A robot arm stands on a tower of four posts. Halfway up we need a shelf that ties the posts together and carries the arm's electronics. Thirty a year, in a damp greenhouse.

Positions from the arm's vertical axis, x forward, y left:
- Posts, hexagon 10, above and below, joined by M5 studs: x −106 and 74, y ±85.
- Fuse board on M3 pillars: x −53.5 and 21.5, y −71.5 and −32.5.
- Its shield, M3: x −105 and 73, y −52.
- Radio, M3: x −13 and 61, y 65.
- Cable clips, M3: x −84 and 49, y −87.
- Grommet holes: 16 on the axis for the arm's lead, 24 at x −70, y 20 for a conduit.

The plates above and below are 190 wide. A coil of cable hangs underneath, so nobody can hold a nut there. At stall the arm's shoulder puts 21 N m into the tower.

No nuts underneath means the plate must hold its own threads. In 5 mm of 6061-T6 an M3 thread has ten full turns, so six small screws and the fuse board's four pillars go straight in. Thin steel sheet would need ten pressed nuts.

The outline is 200 x 190 with 4 mm corners, so there are 10 mm from each post's centre to the edges. The posts clamp the plate over 5.5 holes; the studs pass through, and the tower's load goes from post to post through the full thickness.

It stays flat, without folds, which keeps the space below free for the coil. At 200 × 190 × 5 mm it weighs about 0.5 kg.

The outline and the large holes are laser-cut, and the threads are then drilled and tapped in a jig. Anodising protects it from the damp.

The part in FreeCAD (millimetres):

```python
"""Middle plate."""

import FreeCAD as App
import Part
from FreeCAD import Vector

SIDES = (-1, 1)
CLEAR = {2: 2.4, 2.5: 2.9, 3: 3.4, 4: 4.5, 5: 5.5, 6: 6.6, 8: 9, 10: 11}
TOWER_X = (-116, 84)
TOWER_Y = 95
TOWER_POSTS = [(x, s * 85) for x in (-106, 74) for s in SIDES]
MIDDLE_Z = (303, 308)
SHIELD_X = -16
SHIELD_Y = (-78, -26)
SHIELD_CHORD = 160
SHIELD_SCREWS = [(SHIELD_X + a * (SHIELD_CHORD / 2 + 9), sum(SHIELD_Y) / 2) for a in (-1, 1)]
BUS_BOARD_AT = (-16, -52)
BUS_BOARD_HOLES = [(a * 37.5, b * 19.5) for a in (-1, 1) for b in (-1, 1)]
CLIP_SCREW = -9
CLIPS = [(-75, -87), (58, -87)]
AXIS_HOLE = 16
RADIO_AT = (24, 65)
RADIO_HOLES = [(-37, 0), (37, 0)]


def shifted(points, by):
    return [(x + by[0], y + by[1]) for x, y in points]


def tower_plate(rear, holes, thickness):
    plate = Part.makeBox(TOWER_X[1] - rear, 2 * TOWER_Y, thickness, Vector(rear, -TOWER_Y, 0))
    plate = plate.makeFillet(4, [e for e in plate.Edges if e.BoundBox.ZLength > thickness / 2])
    drills = []
    for places, d in ((TOWER_POSTS, CLEAR[5]), *holes):
        for x, y in places:
            drills.append(Part.makeCylinder(d / 2, thickness + 2, Vector(x, y, -1)))
    return plate.cut(drills)


BUS_SPACERS, RADIO_SCREWS = shifted(BUS_BOARD_HOLES, BUS_BOARD_AT), shifted(RADIO_HOLES, RADIO_AT)
MIDDLE_WAY = (-70, 20)
MIDDLE_HOLE = 24
CLIP_SCREWS = shifted(CLIPS, (CLIP_SCREW, 0))

holes = [
    (SHIELD_SCREWS + BUS_SPACERS + RADIO_SCREWS + CLIP_SCREWS, 3),
    ([MIDDLE_WAY], MIDDLE_HOLE),
    ([(0, 0)], AXIS_HOLE),
]

result = tower_plate(TOWER_X[0], holes, MIDDLE_Z[1] - MIDDLE_Z[0])
Part.show(result)
```
